The three phases of a wind generator's winding leave its resin disc side by side, toward the slot in a hollow shaft. This conductor brings out an outer phase.

- Axes: origin on the shaft's axis, x toward the slot.
- It starts on a coil's inner edge, 39 mm from the origin at 40° to x, and ends at x = 27, y = 4 mm, pointing at the shaft. A second one serves the coil at −40° and ends at y = −4 mm, at the same height.
- The middle phase's wire, 1.6 mm thick, runs along y = 0. Its coil begins at x = 39 mm.
- The resin has an open bay, 16 mm wide, out to x = 34 mm. There a 2.5 mm² lead is lapped on, soldered and sleeved.
- Everything outside the bay must be held in resin.
- 12 A in short spells; about 70 A for under a second.
- Make 4,000 a year.

This is a short conductor that has to go round a corner, so I bend it from copper wire and tin it for the solder. At 1.6 mm it has 2.0 mm², or 6 A/mm² at 12 A.

From its coil the wire first runs straight inward, then turns across toward the slot. It passes the middle coil at x = 37 mm. There 1.2 mm remains to that coil's edge and 2.2 mm to the bay's wall, so resin surrounds it.

The last bend turns it toward the shaft. With a radius of 2.5 mm it is finished at x = 34.5 mm, still inside the resin. The 7 mm that stand free in the bay are therefore straight, as a lap joint and its sleeve need. Beside the middle wire there is 4 − 1.6 = 2.4 mm of clear space.

All bends lie in one plane. Turned over, the same piece fits the coil on the other side at the same height, so one bending setup makes both.

The model, in build123d:

```python
"""Side tail."""

import math
from functools import cache
from build123d import *

COILS = 9
COIL_LEG = 15
EYE_IN = 54
LINK_D = 1.6
LINK_BEND = 2.5
TAIL_PITCH, TAIL_END, TAIL_TURN = 4, 27, 37
TAIL_BAY_W = 16


def polar(radius, angle, z=0):
    return Vector(radius * math.cos(math.radians(angle)), radius * math.sin(math.radians(angle)), z)


def copper_wire(path):
    with BuildPart() as wire:
        with BuildSketch(Plane(path @ 0, z_dir=path % 0)):
            Circle(LINK_D / 2)
        sweep(path=path)
    return wire.part


def side_tail_path():
    with BuildLine() as path:
        FilletPolyline(polar(EYE_IN - COIL_LEG, 360 / COILS), polar(TAIL_TURN - LINK_BEND, 360 / COILS), (TAIL_TURN, TAIL_BAY_W / 2 + LINK_BEND),
                       (TAIL_TURN, TAIL_PITCH), (TAIL_END, TAIL_PITCH), radius=LINK_BEND)
    return path.wire()


@cache
def make_side_tail():
    return copper_wire(side_tail_path())


result = make_side_tail()
```
